A pupil's finger works a small switch through the rear wall of a desk robot by way of this piece, with 5 N at most. The wall is 1.5 mm thick and leans 0.75°, and its opening is 8.8 × 4.1 mm with 1.25 mm corners; from the opening's middle, the switch's plunger lies 1.5 mm inside the wall's inner face, needs 2.6 N, closes after 0.25 mm and bottoms after 0.6 mm, while a board's edge, 1.7 mm inside and 1.65 mm below the middle, can serve as a stop. Above the opening the inner wall is free up to 17 mm from the middle, with a 0.9 mm wide rib coming down to 14 mm above the middle; the wall is lowered over the switch at assembly, and 10,000 pieces a year are wanted.

Button, spring and mounting become one ABS moulding. A face of 8.5 × 3.8 mm fills the opening with 0.15 mm play and stands 0.65 mm proud. Its flange can't pass the opening.

Two leaves, 1.4 mm wide, 1 mm thick and 8.8 mm long, join the flange to a foot that is glued to the wall. A notch in the foot fits over the rib and places it.

A low cone on the back rides over the plunger when the wall comes down. It stops 0.15 mm short of it, so a resting cap never holds the switch closed.

The switch closes after 0.4 mm. The leaves add about 0.4 N there, which makes 3.0 N at the middle. The flange meets the board's edge at 0.62 mm, before the switch bottoms at 0.75 mm, with about 15 MPa in the leaves.

Two pockets in the back thin the plastic to about 1 mm, against sink marks on the face. They are cut from the cone's top and start 0.2 mm from the middle. Pockets that kept clear of the cone, 1.4 mm from the middle, would leave a core 2.8 mm wide and 3.5 mm deep, and the face would sink there. The web that stays between them presses the plunger. It is 0.4 mm thick at the cone's top and, with 2° of draft over 2.45 mm, 0.57 mm at its root, little more than half the face's 1.05 mm.

The part in CadQuery (millimetres):

```python
"""Button cap. Built along z, from the face of its flange inward; the finger's face lies below z = 0, and the foot toward -y."""

import cadquery as cq

WALL = 1.5
CAP_W = 8.5
CAP_H = 3.8
CAP_R = 1.1
CAP_PROUD = 0.65
CAP_RIM = 0.6
CAP_FLANGE_T = 1
CAP_NUB = 0.35
LEAF_W, LEAF_ROOT, FOOT_H, STOP_H = 1.4, 12, 4, 3.2  # a cap hangs by two leaves from a foot; the leaves run from STOP_H to LEAF_ROOT above its middle, and the foot is FOOT_H high
FOOT_RIB = 0.9
SIDES = (1, -1)


def plate(width, y0, y1, r):
    """A rounded plate as thick as the flange, from y0 to y1."""
    return (
        cq.Workplane("XY")
        .center(0, (y0 + y1) / 2)
        .rect(width, y1 - y0)
        .extrude(CAP_FLANGE_T)
        .edges("|Z")
        .fillet(r)
    )


half = CAP_W / 2 + CAP_RIM
cap = (
    cq.Workplane("XY")
    .rect(CAP_W, CAP_H)
    .extrude(-WALL - CAP_PROUD)
    .edges("|Z")
    .fillet(CAP_R)
    .faces("<Z")
    .edges()
    .fillet(0.25)
)

# Flange, two leaves and the foot, notched for the shell's rib
notch = (
    cq.Workplane("XY")
    .center(0, -LEAF_ROOT - FOOT_H)
    .rect(FOOT_RIB + 0.1, FOOT_H)
    .extrude(CAP_FLANGE_T)
)
flange = (
    plate(2 * half, -LEAF_ROOT - FOOT_H, CAP_H / 2 + CAP_RIM, 0.8)
    .cut(plate(2 * (half - LEAF_W), -LEAF_ROOT, -STOP_H, 0.6))
    .cut(notch)
)
cap = cap.union(flange)

# The nub's cone rides over the plunger as the shell comes down
nub = (
    cq.Workplane("XY", origin=(0, 0, CAP_FLANGE_T))
    .circle(2.6 / 2)
    .extrude(CAP_NUB, taper=45)
)
cap = cap.union(nub)

# Pockets against sink marks, cut from the cone's top; the thin web between them presses the plunger
top = CAP_FLANGE_T + CAP_NUB
outline = cq.Sketch().rect(CAP_W / 2 - 1 - 0.2, CAP_H - 2).vertices().fillet(0.4)
for s in SIDES:
    plane = cq.Plane(
        origin=(s * (CAP_W / 2 - 1 + 0.2) / 2, 0, top), xDir=(1, 0, 0), normal=(0, 0, -1)
    )
    cap = cap.cut(cq.Workplane(plane).placeSketch(outline).extrude(top + 1.1, taper=2))

result = cap
```
